Cover the large opening in the top of a battery cabinet. Lead-acid batteries below give off traces of hydrogen while they float; on top there must be a free outlet of at least 22 cm² for it. Cooling air mostly leaves elsewhere.

All positions are from the opening's centre, y toward the rear.
- Opening: 460 wide (x) by 660 long, in a flat steel frame. M5 threads at x ±245, y ±345.
- The cabinet's height limit is 4 mm above the frame, screw heads included.
- Another plate begins at y 410.
- Three ribs, 80 wide, cross the opening at y -267, -12 and 243, with their tops 3 mm below the frame's upper face.

IP20: a 12.5 mm probe stays out. At most 0.1 Ω to the frame. We make 1,000 cabinets a year.

Four millimetres of height decide this part. An M5 flanged button head takes 2.75, which leaves 1.25 for the sheet, so it is 1.2 mm DC01 and flat; there is no room for an upturned edge. If someone presses on it, it meets the ribs after 3 mm.

The sheet is 520 × 720 mm and laps the frame by 30 mm all round, with a 6 mm hole for a screw at each corner.

Hydrogen rises, so the outlet is here: two rows of 25 slots, 6 × 60 mm, too narrow for the probe. Both rows lie mostly over ribs, and the gas reaches them through the 3 mm gap along the ribs' edges. That is 4 × 390 × 3 mm = 47 cm², twice what is asked.

A turret press punches slots, holes and corner radii in one set-up. The screws are serrated under their heads and cut through the powder coat, so the roof is bonded to the frame without a wire.

The part in FreeCAD (millimetres):

```python
"""Roof."""

import FreeCAD as App
import Part
from FreeCAD import Vector

VENT_W = 6
VENT_L = 60
VENT_PITCH = 16
VENT_ROW = 70
ROOF_T = 1.2
ROOF_W = 520
ROOF_L = 720
ROOF_LAP = 30
ROOF_SCREWS = [(s * (ROOF_W - ROOF_LAP) / 2, k * (ROOF_L - ROOF_LAP) / 2) for s in (-1, 1) for k in (-1, 1)]


def pierce(shape, plane, points, d, depth):
    """Round holes from a sketch plane."""
    holes = [Part.makeCylinder(d / 2, depth, Vector(x, y, 0)).transformed(plane.toMatrix()) for x, y in points]
    return shape.cut(holes)


roof = Part.makeBox(ROOF_W, ROOF_L, ROOF_T, Vector(-ROOF_W / 2, -ROOF_L / 2, 0))
roof = roof.makeFillet(5, [e for e in roof.Edges if abs(e.Length - ROOF_T) < 1e-6])
roof = pierce(roof, App.Placement(), ROOF_SCREWS, 6, ROOF_T)

vents = []
for i in range(25):
    for k in (-1, 1):  # charging gas leaves at the highest point
        x = (i - 12) * VENT_PITCH
        y = k * (ROOF_L - 3 * VENT_ROW) / 2
        corner = Vector(x - VENT_W / 2, y - VENT_L / 2, -2 * ROOF_T)
        vents.append(Part.makeBox(VENT_W, VENT_L, 4 * ROOF_T, corner))
roof = roof.cut(vents)

result = roof
Part.show(result)
```
